Background: the wire head of a foam cutter has a hatch in its rear wall, and its wiring is joined behind it. The lid closes the hatch and carries that wiring. Positions are from the hatch's middle.

Requirements:
- Cover an opening 58 mm wide and 34 mm high in a flat wall 60 mm high.
- Use the wall's two M4 threads, 34.5 mm either side on the centre line.
- Carry a terminal strip on the inside, 40 mm wide, 12 mm high and 11 mm deep, with one M3 screw through its middle.
- Let in two cables through strain-relief grommets made for 9 mm holes in a 3 mm wall.
- A fitter must be able to wire it while holding it in the hand.
- Indoor use among foam crumbs. 240 pieces a year.

If strip and cables all sit on the lid, it can be taken off and wired in the hand. The layout follows from fitting them inside a 34 mm opening. The strip goes 9 mm above the middle, so it fills 3 to 15 mm. The two 9 mm grommet holes go 8 mm below, 12 mm either side. All pass through the hatch with the lid.

The grommets ask for 3 mm of wall. That also gives the strip's M3 screw six turns of thread, so one tapped hole replaces a nut.

At 80 x 44 mm the lid overlaps the opening by 11 mm at the sides, where the M4 screws pass through 4.5 mm holes, and by 5 mm above and below. Flat 5052-H32 sheet is enough, cut by laser with its round holes and 3 mm corners, then tapped.

The part in build123d (millimetres):

```python
"""Housing lid. It carries the terminal strip and both grommets, and is wired in the hand.
It is drawn lying flat: heights from the hatch's middle run along y, and z = 0 is the face against the wall."""

from collections import namedtuple
from build123d import *

Z = Vector(0, 0, 1)
BOTH = (-1, 1)
CORNER_R = 2
BELT_PITCH = 2.5
IDLER_POST = 9.5
CLAMPED_TEETH = 12
CLAMP_L, CLAMP_T, CLAMP_R, CLAMP_HOLES, HEAD_CLAMP_W = CLAMPED_TEETH * BELT_PITCH, 3, 2, 18, 28
B625 = (5, 16, 5)
BOX_GAP = 22
CARRIER_OUT = 54
STRIKER_W, STRIKER_H, STRIKER_T, STRIKER_R = 30, 57, 5, 2
X_BUFFER_U = CARRIER_OUT - STRIKER_W / 2
GROMMET_HOLE = 9
COLUMN_U = 160
COLUMN_PORTS = (48, 19)
IDLER_BRACKET_FOOT = 20
IDLER_BRACKET_U = COLUMN_U - B625[2] / 2 - IDLER_POST
LEAF_W = 48
LEAF_T = 0.6
LEAF_FREE = 56
LEAF_CLAMP = 20
LEAF_CLAMP_T = 5
LEAF_SCREW_V = 14
FORK_U = IDLER_BRACKET_U - IDLER_BRACKET_FOOT - LEAF_FREE
LEAF_L, LEAF_CLAMP_U = IDLER_BRACKET_U - FORK_U + LEAF_CLAMP, FORK_U - LEAF_CLAMP / 2
LEAF_SCREWS = [(LEAF_CLAMP_U, s * LEAF_SCREW_V) for s in BOTH]
INNER_PORTS = [(COLUMN_U - COLUMN_PORTS[0] / 2, s * COLUMN_PORTS[1] / 2) for s in BOTH]
LID = (80, 44)
LID_T = 3
LID_R = 3
LID_SCREWS = 69
LID_LEADS = 24
LID_LEAD_Z = -8
TERMINAL_Z = 9
Bore = namedtuple("Bore", "at along d depth tap thread sink pitch ream", defaults=(None,) * 5)
TAP_DRILL = {3: 2.5, 4: 3.3, 5: 4.2, 6: 5, 8: 6.8}
PITCH = {3: 0.5, 4: 0.7, 5: 0.8, 6: 1, 8: 1.25}
CLEAR = {3: 3.4, 4: 4.5, 5: 5.5, 6: 6.6, 8: 9}


def tapped(at, along, m, thread, blind=False):
    return Bore(at, along, TAP_DRILL[m], thread + (4 * PITCH[m] if blind else 0), m, thread)


def drill(holes):
    """Cuts the holes in the piece that is being built."""
    drills, taps = [], []
    for h in holes:
        mouth = Plane(h.at, z_dir=h.along)
        drills.append(Solid.make_cylinder((h.ream or h.d) / 2, h.depth, mouth))
        if h.tap:
            taps.append(Solid.make_cylinder(h.tap / 2, h.thread, mouth))
        if h.sink:
            taps.append(Solid.make_cone(h.sink / 2, h.d / 2, (h.sink - h.d) / 2, mouth))
    for cutters in filter(None, (drills, taps)):
        add(cutters, mode=Mode.SUBTRACT)


def sheet(thickness, centre, w, h, r, holes):
    """A flat piece with round corners and round holes (x, y, d)."""
    with BuildPart() as piece:
        with BuildSketch():
            with Locations(centre):
                RectangleRounded(w, h, r)
            for x, y, d in holes:
                with Locations((x, y)):
                    Circle(d / 2, mode=Mode.SUBTRACT)
        extrude(amount=thickness)
    return piece.part


SHEETS = {
    "Striker": (STRIKER_T, (X_BUFFER_U, BOX_GAP - STRIKER_H / 2), STRIKER_W, STRIKER_H, STRIKER_R, []),
    "Column leaf": (LEAF_T, (IDLER_BRACKET_U - LEAF_L / 2, 0), LEAF_L, LEAF_W, CORNER_R, [(u, v, CLEAR[5]) for u, v in (*LEAF_SCREWS, *INNER_PORTS)]),
    "Leaf clamp": (LEAF_CLAMP_T, (LEAF_CLAMP_U, 0), LEAF_CLAMP, LEAF_W, CORNER_R, [(u, v, CLEAR[5]) for u, v in LEAF_SCREWS]),
    "Head clamp": (CLAMP_T, (0, 0), HEAD_CLAMP_W, CLAMP_L, CLAMP_R, [(s * CLAMP_HOLES / 2, 0, CLEAR[4]) for s in BOTH]),
    "Housing lid": (LID_T, (0, 0), *LID, LID_R, [(s * x / 2, z, d) for x, z, d in ((LID_SCREWS, 0, CLEAR[4]), (LID_LEADS, LID_LEAD_Z, GROMMET_HOLE)) for s in BOTH]),
}
LID_TAP = tapped((0, TERMINAL_Z, 0), Z, 3, LID_T)

with BuildPart() as piece:
    add(sheet(*SHEETS["Housing lid"]))
    drill([LID_TAP])

result = piece.part
```
